In our airer's winch a ratchet wheel stops the load from running back. It sits loose on a 9.8 mm shaft. Heights are from its rear face.

A wrap spring of 2 mm square wire grips it on a 17 mm diameter and takes up 11.8 mm of length from the rear. The spring slips there every time the rack is lowered. A pawl, 3 mm thick, works between 13.7 and 16.7 mm; its toe reaches to 13.7 mm from the shaft's axis, straight above it, and pushes to the right, seen from the front. The shaft's front bush has a 17 mm flange, from 13.9 to 16.9 mm, where the frame plate begins. The finger that pushes the spring open turns round it, between 11 and 14.6 mm from the axis, and reaches up to 12.3 mm. Above that, other pieces leave a radius of 19 mm free.

Torque is 4.1 N·m with 30 kg on the rack. Finer teeth mean less drop when the crank is let go; I'd like 26 degrees or less. Greased; 20,000 a year.

Hub and teeth in one piece suit pressing and sintering, and hardening makes them last. Only the 17 mm hub is ground, because the spring's grip depends on its size and surface. It is 12 mm long for 11.8 mm of spring.

A 21 mm shoulder, 1.7 mm thick, follows. The toothed ring stands on it from 13.7 to 16.2 mm, level with the pawl. The bush's flange would be in the way, so the ring is hollowed to 18 mm and runs round the flange, which saves that depth in the winch.

Fourteen teeth give steps of 25.7 degrees. They are 32 mm over the tips and 27 mm at the root, 0.2 mm below the pawl's toe. Their stopping faces are radial and the backs slope, so the pawl rides over them one way only.

The ring joins the shoulder only between 18 and 21 mm diameter. At 4.1 N·m the shear stress there is about 5 MPa. The bore is 10 mm, for 0.2 mm of play.

The model, in FreeCAD:

```python
"""Ratchet wheel."""

import FreeCAD as App
import Part
from FreeCAD import Vector
from math import cos, radians, sin

EDGE = 0.5
BORE = 10
BUSH_FLANGE = 17
RATCHET_D, RATCHET_ROOT, RATCHET_TEETH, RATCHET_T = 32, 27, 14, 2.5
TOOTH_AT = 89  # degrees: the pawl has just dropped behind this tooth
LOCK_HUB, LOCK_HUB_L, LOCK_STEP, LOCK_STEP_L = 17, 12, 21, 1.7


def polar(radius, angle, z):
    return Vector(radius * cos(radians(angle)), radius * sin(radians(angle)), z)


# Loose on the shaft, and held by the pawl while lowering; the lock spring grips its hub
length = LOCK_HUB_L + LOCK_STEP_L
pitch = 360 / RATCHET_TEETH
tooth = [(RATCHET_D / 2, -pitch / 8), (RATCHET_D / 2, 0), (RATCHET_ROOT / 2, 0)]
points = [polar(r, TOOTH_AT + a + i * pitch, length) for i in range(RATCHET_TEETH) for r, a in tooth]
teeth = Part.Face(Part.makePolygon(points + points[:1])).extrude(Vector(0, 0, RATCHET_T))
upright = [e for e in teeth.Edges if abs(e.Vertexes[0].Z - e.Vertexes[-1].Z) > RATCHET_T / 2]
teeth = teeth.makeFillet(0.3, upright)
teeth = teeth.cut(Part.makeCylinder(BUSH_FLANGE / 2 + EDGE, RATCHET_T + 2, Vector(0, 0, length - 1)))

wheel = Part.makeCylinder(LOCK_HUB / 2, LOCK_HUB_L)
wheel = wheel.fuse(Part.makeCylinder(LOCK_STEP / 2, LOCK_STEP_L, Vector(0, 0, LOCK_HUB_L)))
wheel = wheel.cut(Part.makeCylinder(BORE / 2, length + 2, Vector(0, 0, -1)))
wheel = wheel.fuse(teeth).removeSplitter()

result = wheel
Part.show(result)
```
